- Carries a drone's camera between two pitch bearings and rolls with it, 30° each way.
- Datum: the point where the roll axis (y, rearward positive) and the pitch axis (x, left positive) cross.
- Camera: 27 mm wide; its necks end at x = ±15.3. It sweeps a radius of 17.6 mm about the pitch axis. A lug on its right reaches x = -17.8, at least 9.6 mm from the pitch axis, and lands on the yoke's side arm before a hand can twist the cable off.
- Roll motor: front face at y = 22, 18 mm across, three M1.6 threads on a 10 mm circle.
- Roll stops: at 32° each way the top of the yoke's back, 4 mm above the datum, lands on a fixed post 14.5 to 16.5 mm out from the roll axis. The roll axis homes there.
- Pitch motor, left: a body 13.96 mm across from x = 16.4 to 24.8, bonded in, with a flange outside.
- Bearing, right: 12 mm outside, 3.5 mm wide, with a flange 13.6 x 0.8 mm whose inner face is at x = -20.
- Both pitch supports must be in line, or the small motor sticks.
- A dust cap closes each outer end. Cables leave each end toward the rear.
- Quantity: 20,000 a year.

Alignment decides this part. A U-shaped frame in plastic would creep and let the supports drift, so I die-cast it in A380 aluminium and ream both seats in one pass from the left. The left bore is 14 mm and the right seat 12 mm, so the reamer for the far seat passes through the near one. The bearing gets 0.012 mm of press fit and lands on its flange.

The back of the U lies at y = 19.5, which leaves 1.9 mm to the sweeping camera, and 0.7 mm at the 1.3 mm high pan heads of the roll motor's screws. It is 2.5 mm thick up to the roll motor's face, with three 1.8 mm holes. The side arms are 2.2 mm thick and 8 mm high.

Drums 18 mm across surround the seats. Their ends step down to 16.6 mm, so that the caps centre themselves, and a slot in each lets the cable out to the rear.

The part in CadQuery (millimetres):

```python
"""Gimbal yoke."""

from math import radians, tan
import cadquery as cq

DRUM_D, DRUM_X, DRUM_CAP_X, SPIGOT_D = 18, (15.8, 24.8), (23, 27.3), 16.6
PITCH_MOTOR_D = 14
IDLER_D = 12
IDLER_X = 20
IDLER_GRIP = 0.012
IDLER_FLANGE = (13.6, 0.8)
YOKE_Y = 19.5
YOKE_H = 8
YOKE_T = 2.2
ROLL_MOTOR_Y = (22, 30)
ROLL_PCD = 10

x0, x1 = DRUM_X


def outline(z, d=0):
    """The outline of the yoke at height z, moved inward by d."""
    inner, outer = x0 + d, x0 + YOKE_T - d
    r_in, r_out = 1.8 + d, 4 - d
    return (
        cq.Workplane("XY", origin=(0, 0, z))
        .moveTo(inner, 4 + d)
        .lineTo(outer, 4 + d)
        .lineTo(outer, ROLL_MOTOR_Y[0] - d - r_out)
        .tangentArcPoint((-r_out, r_out))
        .lineTo(r_out - outer, ROLL_MOTOR_Y[0] - d)
        .tangentArcPoint((-r_out, -r_out))
        .lineTo(-outer, 4 + d)
        .lineTo(-inner, 4 + d)
        .lineTo(-inner, YOKE_Y + d - r_in)
        .tangentArcPoint((r_in, r_in))
        .lineTo(inner - r_in, YOKE_Y + d)
        .tangentArcPoint((r_in, -r_in))
        .close()
        .val()
    )


yoke = cq.Workplane(
    obj=cq.Solid.makeLoft(
        [outline(-YOKE_H / 2, 0.25), outline(0), outline(YOKE_H / 2, 0.25)], True
    )
)
boss = (
    cq.Workplane("XZ", origin=(0, YOKE_Y, 0))
    .circle(15 / 2)
    .extrude(YOKE_Y - ROLL_MOTOR_Y[0])
)
drum = (
    cq.Workplane("XY")
    .polyline([
        (x0, 0),
        (x0, IDLER_D / 2 + 0.5),
        (x0 + 0.5, DRUM_D / 2 - 0.6),
        (x0 + 1.1, DRUM_D / 2),
        (DRUM_CAP_X[0] - 0.1, DRUM_D / 2),
        (DRUM_CAP_X[0] - 0.1, SPIGOT_D / 2),
        (x1 - 0.3, SPIGOT_D / 2),
        (x1, SPIGOT_D / 2 - 0.3),
        (x1, 0),
    ])
    .close()
    .revolve(360, (0, 0, 0), (1, 0, 0))
)
yoke = yoke.union(boss).union(drum).union(drum.mirror("YZ"))

# way of the cable
depth = x1 + 1 - 20.6
narrowing = 2 * depth * tan(radians(3))
cable = (
    cq.Workplane("YZ", origin=(x1 + 1, 7.5, 0))
    .rect(5, 2.4)
    .workplane(offset=-depth)
    .rect(5 - narrowing, 2.4 - narrowing)
    .loft(ruled=True)
)
yoke = yoke.cut(cable).cut(cable.mirror("YZ"))

motor_bore = (
    cq.Workplane("YZ", origin=(x0 - 1, 0, 0))
    .circle(PITCH_MOTOR_D / 2)
    .extrude(x1 - x0 + 1)
)
flange_r = (IDLER_FLANGE[0] + 0.7) / 2
idler_r = (IDLER_D - IDLER_GRIP) / 2
idler_bore = (
    cq.Workplane("XY")
    .polyline([
        (-x1, 0),
        (-x1, flange_r),
        (-IDLER_X, flange_r - (x1 - IDLER_X) * tan(radians(2))),
        (-IDLER_X, idler_r),
        (1 - x0, idler_r),
        (1 - x0, 0),
    ])
    .close()
    .revolve(360, (0, 0, 0), (1, 0, 0))
)
roll_screws = (
    cq.Workplane("XZ", origin=(0, ROLL_MOTOR_Y[0], 0))
    .polarArray(ROLL_PCD / 2, 90, 360, 3)
    .circle(1.8 / 2)
    .extrude(ROLL_MOTOR_Y[0] - YOKE_Y + 1)
)

result = yoke.cut(motor_bore).cut(idler_bore).cut(roll_screws)
```
